Four of these hold a delivery robot's roof plate above its shelf, round the goods bin. The plates' facing sides are 313 mm apart.

Each end is held by one M6 screw through a 6.6 mm hole. The shelf is 3 mm thick and its screw 16 mm long; the roof is 6 mm thick and its screw 20 mm long. At the tightest place the bin's wall is 9 mm from the post's axis.

A guest may lean on the robot's top with 200 N, which can all come down on one post. A 100 N shove at the top is shared by the four. Indoor use. Cables will be tied along some of them. Quantity: 8,000 a year.

Length and end threads are given; the diameter is mine to choose. I take 12 mm round bar in 6061-T6, turned to 313 mm and tapped M6 at both ends. That leaves 3 mm of metal round the thread and 3 mm to the bin at the tightest place.

The lean hardly matters: pinned at both ends, the post would buckle at about 7,000 N against 200 N. The shove decides. Each post takes 25 N and is held square by both plates, so its ends see 25 × 313 / 2 = 3.9 N m. At the threaded section that is about 25 N/mm², and the roof moves sideways by about 0.9 mm.

The screws enter by 13 and 14 mm, so the threads are 16 mm deep with 3 mm more for the tap. The ends are alike, so a post cannot be fitted upside down. A 0.5 mm chamfer takes off the sharp edge.

The model, in CadQuery:

```python
"""Roof post."""

import cadquery as cq

PLATE = 3
POST_THREAD = 16
SHELF_Z = 560
SHELF_TOP = SHELF_Z + PLATE
ROOF_Z = 876
ROOF_POST_D = 12

length = ROOF_Z - SHELF_TOP
rod = (
    cq.Workplane("XY")
    .circle(ROOF_POST_D / 2)
    .extrude(length)
    .edges("%CIRCLE")
    .chamfer(0.5)
)
for end in (">Z", "<Z"):
    rod = (
        rod.faces(end)
        .workplane(origin=(0, 0, 0))
        .cboreHole(5, 6, POST_THREAD, POST_THREAD + 3)  # M6
    )

result = rod
```
